Above the cabinets of a pallet dispenser, sheet walls keep a tall stack upright. This panel closes the back of one tier; two tiers stand on top of each other, and both should use the same part, 300 a year.

A tier is 697.5 high. Take y from the machine's middle and z from the tier's lower edge. The side walls end in flat rear flanges, from y 460 to 570 on each side, with M6 bolts at y 532, z 48 and 649.5. The panel lies on the back of them. Below it is either a flat-topped cross member or the panel of the lower tier, bolted with M6 at y -400, 0 and 400, 17 behind the panel's front face. Long welded sheets scatter by about a millimetre. Leaning pallets push on it lightly now and then. It is in plain view.

A bare sheet 1140 wide would flap, and the tiers need something to bolt together. Folding all four edges back answers both, so the panel is a shallow tray in 2 mm DC01: laser cut, four bends, powder coated.

The flanges are 28 deep. With the seam bolts 17 behind the face, an M6 flange head of 14 mm sits flat between the bend and the free edge. Top and bottom flanges carry the same three holes, so the panel fits on the cross member, on its twin, and under it.

The face spans y -570 to 570 and ends level with the side walls' flanges. Four holes near the corners meet the bolts there. All holes are 8 mm for M6, which takes up the scatter of the long sheets. The corners stay open, so the bends do not run into each other and no welding is needed.

The model, in CadQuery:

```python
"""Rear panel."""

import cadquery as cq

HEIGHT = 2350
PANEL_T = 2
M6_WIDE = 8  # takes up the scatter of long bent and welded sheets
CAB_L, CAB_H = 1335, 955
TOP_EDGE = 570  # half the width of the face
TIER = (HEIGHT - CAB_H) / 2
REAR_LIP = 28
CORNER_Y, CORNER_Z = 532, (48, TIER - 48)
REAR_SEAM_X, REAR_SEAM_Y = CAB_L + 17, (-400, 0, 400)


def channel(plane, width, length, deep, t):
    """A sheet with its face at x = 0 and two opposite edges folded back, centred at half the height of the panel."""
    h = width / 2
    return (
        cq.Workplane(plane, origin=(0, 0, TIER / 2))
        .moveTo(deep, h)
        .lineTo(2 * t, h)
        .tangentArcPoint((0, h - 2 * t), relative=False)
        .lineTo(0, 2 * t - h)
        .tangentArcPoint((2 * t, -h), relative=False)
        .lineTo(deep, -h)
        .lineTo(deep, t - h)
        .lineTo(2 * t, t - h)
        .tangentArcPoint((t, 2 * t - h), relative=False)
        .lineTo(t, h - 2 * t)
        .tangentArcPoint((2 * t, h - t), relative=False)
        .lineTo(deep, h - t)
        .close()
        .extrude(length / 2, both=True)
    )


def tray(height, deep, t):
    """A rear sheet with its face at x = 0 and all four edges folded back."""
    gap = 2 * t + 1
    sides = channel("XY", 2 * TOP_EDGE, height - 4 * t, deep, t)
    ends = channel("XZ", height, 2 * (TOP_EDGE - gap), deep, t)
    return sides.union(ends)


blank = tray(TIER, REAR_LIP, PANEL_T)

corner_holes = (
    cq.Workplane("YZ")
    .pushPoints([(s * CORNER_Y, z) for s in (-1, 1) for z in CORNER_Z])
    .circle(M6_WIDE / 2)
    .extrude(2 * PANEL_T, both=True)
)
panel = blank.cut(corner_holes)

for z in (0, TIER):
    seam_holes = (
        cq.Workplane("XY", origin=(0, 0, z))
        .pushPoints([(REAR_SEAM_X - CAB_L, y) for y in REAR_SEAM_Y])
        .circle(M6_WIDE / 2)
        .extrude(2 * PANEL_T, both=True)
    )
    panel = panel.cut(seam_holes)

result = panel
```
